- Keeps two needle roller cages apart inside the reverse idler gear of a gearbox.
- The gear's hub is 53 long with a bore of 26.03. It turns on a fixed pin, 20 across.
- One cage, 20 x 26 x 20, sits at each end of the hub.
- Oil for both cages leaves the pin through a single 4 mm hole, halfway along the hub, and has to reach them past this part.
- The gear is always in mesh and spins at up to 6,400 rpm. The part carries only the cages' light sideways push.
- One per gearbox, 300 a year.

Two cages of 20 in a 53 mm hub leave 13, and that is the ring's length.

The oil decides the rest. Its only outlet lies right under this ring, so a close fit on the pin would shut it off. I make the bore 21, which leaves a 0.5 mm gap all round the 20 mm pin, through which oil runs to both ends. The ring is guided outside instead: 25.8 in the gear's 26.03 bore, about 0.1 mm a side.

That leaves a wall of 2.4 mm, whose end faces cover most of the cages' 3 mm height. The edges are broken by 0.3 so that no burr gets into the needles.

Turned C45 is hard enough, as no needle runs on it, so it isn't hardened or ground.

The part in CadQuery (millimetres):

```python
"""Needle spacer."""

import cadquery as cq

FIRST_FACE = (-76, -60)
REVERSE_FACE = (-40, -24)
NEEDLES = (20, 26, 20)
REVERSE_HUB = (FIRST_FACE[0] - 1, REVERSE_FACE[1])
NEEDLES_AT = (REVERSE_HUB[0], REVERSE_HUB[1] - NEEDLES[2])

bore, outside = 21, NEEDLES[1] - 0.2
start, end = NEEDLES_AT[0] + NEEDLES[2], NEEDLES_AT[1]
edge = 0.3

result = (
    cq.Workplane("XY", origin=(0, 0, start))
    .circle(outside / 2)
    .circle(bore / 2)
    .extrude(end - start)
    .edges("%CIRCLE")
    .chamfer(edge)
)
```
